Three of the arm's joints have a servo amplifier board lying flat on a steel bracket. I need the spacer between them. It must insulate the board's soldered underside from the steel and hold the board steady through vibration and transport.

Origin: the middle of the board's motor-side edge, y along the board. The board is 50 mm wide, 70 mm long and 1.6 mm thick, with 3.2 mm holes at (0, 8) and (0, 47). On the same two spots the bracket has threaded posts, 4.2 mm across and 2.5 mm high. The bracket is 32 mm wide.

Soldered pins of a socket stick out below the board between x 9 and 25, y 40 and 51. Keep that corner free. The board runs at 48 V and gets warm beside its motor.

1,500 arms make 4,500 frames a year.

The piece must insulate, stay stiff when warm and not burn, so I use PBT with 30% glass, grade V0. At 4,500 a year a simple two-plate mould is right.

It is 3 mm thick, 0.5 mm more than the posts. The board's screws therefore clamp the frame, and the board can't rattle on the post ends.

An open frame leaves room for solder joints in the middle. Two cross bars, 8 mm wide, carry the 4.5 mm holes for the posts and rest on the bracket. Side bars of 4 mm run under the board's long edges, out to its full 50 mm. The whole covers y 4 to 51.

One corner is cut away from x 8 outward and y 39 upward, for the socket's pins. The side bar there ends free, which is acceptable since it carries no screw. The walls have 2° of draft; the two short holes have none.

CAD program (CadQuery, mm):

```python
"""Small amplifier frame."""

import cadquery as cq

COVER_DRAFT = 2
CLINCH = {3: (4.2, 6.3, 1.5), 4: (5.4, 7.9, 2)}  # hole, body, height
AMP_FRAME_THICKNESS = 3
board, board_holes = (50, 70), (8, 47)


def drafted(x, y, r, draft=COVER_DRAFT):
    """A rounded plate that has its size at 0, and narrows upwards."""
    outline = cq.Sketch().rect(x[1] - x[0], y[1] - y[0]).vertices().fillet(r)
    return (
        cq.Workplane("XY", origin=((x[0] + x[1]) / 2, (y[0] + y[1]) / 2, 0))
        .placeSketch(outline)
        .extrude(AMP_FRAME_THICKNESS, taper=draft)
    )


half, (first, last), bar = board[0] / 2, board_holes, 4

holes = (
    cq.Workplane("XY")
    .pushPoints([(0, y) for y in board_holes])
    .circle((CLINCH[3][0] + 0.3) / 2)
    .extrude(AMP_FRAME_THICKNESS)
)

spacer = (
    drafted((-half, half), (first - bar, last + bar), 4)
    .cut(drafted((bar - half, half - bar), (first + bar, last - bar), 2))
    .cut(drafted((half - 17, half + bar), (last - 2 * bar, last + 2 * bar), 1, draft=-COVER_DRAFT))  # clears the encoder socket's pins
    .cut(holes)
)

result = spacer
```
